When the reach axis of a wafer robot overruns, a swinging finger runs into a cushion at either end of its travel, and this part holds the cushion. It stands in an M6 thread through a 12 mm aluminium plate, 66 mm from the axis, between a reducer flange of 57.5 mm radius, 9 mm high, and the plate's rim at 75 mm. The cushion is a polyurethane sleeve, 20 mm outside, 9.7 mm in the bore and 11 mm long, and has to lie from 10 to 21 mm above the plate. After a blow at up to 90°/s, the drive's peak of 30 N m goes on pushing sideways with 30 / 0.066 = 455 N. Each robot has two, so 300 are needed a year, for use in air.

The push acts 15.5 mm above the plate, so the foot sees 455 x 0.0155 = 7 N m. A bare stud would take that in its relief neck of Ø4.6, at 7050 / 9.6 = 730 MPa. I therefore give the post a hexagon foot, 13 mm across flats, that is drawn down on the plate. About 7 / 0.0065 = 1.1 kN of clamping keeps it from tipping, but to keep it from sliding, at a friction of 0.15, takes 455 / 0.15 = 3 kN. The post is therefore tightened to 6 N m, which clamps it with about 6 / (0.2 x 0.006) = 5 kN, and the neck carries that at 300 MPa. The neck also lets the foot seat fully.

The hexagon is 10 mm high, which sets the sleeve at its height, and it takes the spanner. The post has to be tightened before the reducer is fitted, whose flange leaves only the top 1 mm of the hexagon free. Its corners reach 7.5 mm from the post's centre and pass the reducer's flange with 1 mm to spare. The stem is Ø10, so the sleeve grips it by 0.3 mm, and a 1 mm chamfer leads the sleeve on.

I turn the post from 17-4PH bar and mill the flats. This strong stainless leaves a margin for the blow itself, which is still to be tested.

The part in build123d (millimetres):

```python
"""Stop post."""

from build123d import *

UNDERCUT_DEPTH = 0.2
STOP_D = 10
STOP_H = 21
BUFFER_H = 11
STOP_HEXAGON, STOP_THREAD, STOP_STUD, STOP_RELIEF = 13, 6, 10, 2


def section(*corners):
    """Half section of a turned piece, from corners (radius, z) or (radius, z, chamfer)."""
    points = []
    for k, corner in enumerate(corners):
        here = Vector(corner[:2])
        beside = [Vector(corners[(k + step) % len(corners)][:2]) for step in (-1, 1)]
        points += [here + (other - here).normalized() * corner[2] for other in beside] if corner[2:] else [here]
    return Plane.XZ * Face(Wire.make_polygon(points))


def undercut(r, low, high, depth=UNDERCUT_DEPTH):
    """Corners of a relief groove in a shaft, upward."""
    return (r, low), (r - depth, low), (r - depth, high), (r, high)


with BuildPart() as post:
    revolve(section((0, -STOP_STUD), (STOP_THREAD / 2, -STOP_STUD, 0.7), *undercut(STOP_THREAD / 2, -STOP_RELIEF, 0, 0.7)[:-1],
                    (STOP_D / 2, 0), (STOP_D / 2, STOP_H, 1), (0, STOP_H)))
    with BuildSketch():
        RegularPolygon(STOP_HEXAGON / 2, 6, major_radius=False)
    extrude(amount=STOP_H - BUFFER_H)

result = post.part
```
